- Purpose: gives the balancing machine metal to remove at each end of a servo rotor.
- Shaft seat 14.03 mm; the ring must stay put without other fixing.
- It lies against the rotor's end face: a steel core 23 mm outside, with magnets around it out to 28.2 mm.
- It turns inside a fixed bore of 29.2 mm, at up to 5,000 rpm.
- Along the shaft: a 15.5 mm shoulder lies 2 mm ahead of the front core, and the ring there must fill that gap. The seat runs 3 mm past the rear core.
- Correction needed: up to 2 g mm at each end, by drilling from the outer face without reaching the rotor.
- It must not lead the magnets' flux round their ends.
- Quantity: 200,000 a year.

Lying against the magnets rules out steel, which would bridge their ends. Brass C360 is non-magnetic, heavy and drills cleanly.

The ring is 25 mm outside and 2 mm thick, which fills the gap at the shoulder. It clears the fixed bore by 2.1 mm and overlaps the magnets' inner edge by 1 mm, so it also stops them endways. A flat-bottomed 3 mm hole, 1.5 mm deep at 10 mm radius, removes π/4 × 9 × 1.5 × 0.0085 = 0.09 g, or 0.9 g mm. Three such holes 25° apart correct 2.5 g mm, over the 2 asked, and leave 0.5 mm of brass above the rotor.

It is turned from tube, since more than half of a solid bar's diameter would become chips. The bore is 13.98 mm, 0.05 mm under the seat, which holds the ring by its press fit. A 0.3 mm lead-in at one end starts it on the shaft.

CAD program (build123d, mm):

```python
"""Balance ring."""

from build123d import *

CORE_BORE = 14
BALANCE_D, BALANCE_BORE, BALANCE_T, BALANCE_LEAD_IN = 25, CORE_BORE - 0.02, 2, 0.3


def polygon(points):
    """A sketch through (x, y) or (x, y, corner radius)."""
    area = sum(p[0] * q[1] - p[1] * q[0] for p, q in zip(points, [*points[1:], points[0]]))
    with BuildSketch() as sketch:
        Polygon(*[p[:2] for p in (points if area > 0 else points[::-1])], align=None)
        for x, y, r in (p for p in points if len(p) > 2 and p[2]):
            fillet(sketch.vertices().sort_by_distance((x, y, 0))[0], r)
    return sketch.sketch


def turned(profile, mode=Mode.ADD):
    """Revolves (diameter, z) or (diameter, z, corner radius) about z."""
    revolve(Plane.XZ * polygon([(p[0] / 2, *p[1:]) for p in profile]), Axis.Z, mode=mode)


with BuildPart() as ring:
    turned([(BALANCE_BORE, 0), (BALANCE_D, 0), (BALANCE_D, BALANCE_T), (BALANCE_BORE + 2 * BALANCE_LEAD_IN, BALANCE_T), (BALANCE_BORE, BALANCE_T - BALANCE_LEAD_IN)])

result = ring.part
```
